A breaker's springs can be charged by pumping a handle. Between strokes the toothed charging wheel must not run back. Design the pawl that holds it. Positions are from the wheel's axis, seen from the front.

- Wheel: 60 teeth, module 2, 12 mm thick. It turns clockwise and must be held against 32 N m the other way.
- Pawl's axle: Ø12 less 0.05 mm of running play, at 62.2 mm left and 55.2 mm up.
- Return spring: a light one, 2 N, from a fixed post 115.8 mm left and 34.9 mm up. It is 45 mm long between posts and needs a Ø4 post on the pawl.
- A crank turns 3.5 mm behind the wheel's rear face.
- The pawl clicks over every tooth for the product's life.
- 600 a year.

The pawl must not be thrown out by its load, so geometry comes first. Its tip lies 36 mm from the axle and catches the wheel at 59.4 mm radius, near the pitch circle. When the wheel pushes back, the pawl is a strut with about 580 N in it.

The nose face leans 8° past square to the line from tip to axle. The thrust then passes 5 mm to the side of the axle and draws the nose deeper between the teeth. The 2 N spring only has to drop it in, pulling on a post in a tail 22 mm long.

It is 8 mm thick, which keeps it inside the wheel's 12 mm and clear of the crank. On the Ø12 axle the pressure is only 580 / (12 × 8) = 6 MPa.

The outline is laser-cut from 16MnCr5 plate. Case-hardening gives the nose a hard skin against the constant clicking, and both bores are ground afterwards because the heat moves them.

The model, in CadQuery:

```python
"""Holding pawl. It drops between the wheel's teeth, and holds the springs while the charging handle goes back.

The origin is the pawl's axle, not the wheel's, and z = 0 is the pawl's rear face. z points to the front, and x to the tip: in place, to the right and 3 degrees down.
"""

from math import acos, cos, degrees, radians, sin
import cadquery as cq


def polar(radius, angle, centre=(0, 0)):
    return (centre[0] + radius * cos(radians(angle)), centre[1] + radius * sin(radians(angle)))


PRESS = 0.03  # the hole for the pressed-in spring post is ground so much under the post's diameter
PIVOT_D = 12
POST_D = 4
PAWL_L = 36
PAWL_T = 8
PAWL_FACES = (98, 172.5)
PAWL_TAIL = (22, 250)
HUB_R = 11
TAIL_R = 5.5

tip, tail, (nose, under) = (PAWL_L, 0), polar(*PAWL_TAIL), PAWL_FACES

# The lever: tangents round the hub and the tail
reach, angle = PAWL_TAIL
spread = degrees(acos((HUB_R - TAIL_R) / reach))
lever = (
    cq.Workplane("XY")
    .moveTo(*polar(HUB_R, angle + spread))
    .threePointArc(polar(HUB_R, angle + 180), polar(HUB_R, angle - spread))
    .lineTo(*polar(TAIL_R, angle - spread, tail))
    .threePointArc(polar(TAIL_R, angle, tail), polar(TAIL_R, angle + spread, tail))
    .close()
    .extrude(PAWL_T)
)

# The blade, with its two rounded corners
under_corner = polar(16, under, tip)
nose_corner = polar(8, nose, tip)
blade = (
    cq.Workplane("XY")
    .polyline([(0, -10), under_corner, tip, nose_corner, (0, 10.5)])
    .close()
    .extrude(PAWL_T)
    .edges(cq.selectors.NearestToPointSelector((*nose_corner, PAWL_T / 2)))
    .fillet(3)
    .edges(cq.selectors.NearestToPointSelector((*under_corner, PAWL_T / 2)))
    .fillet(12)
)

pivot_hole = cq.Workplane("XY").circle(PIVOT_D / 2).extrude(PAWL_T)
post_hole = cq.Workplane("XY").center(*tail).circle((POST_D - PRESS) / 2).extrude(PAWL_T)

result = lever.union(blade).cut(pivot_hole).cut(post_hole)
```
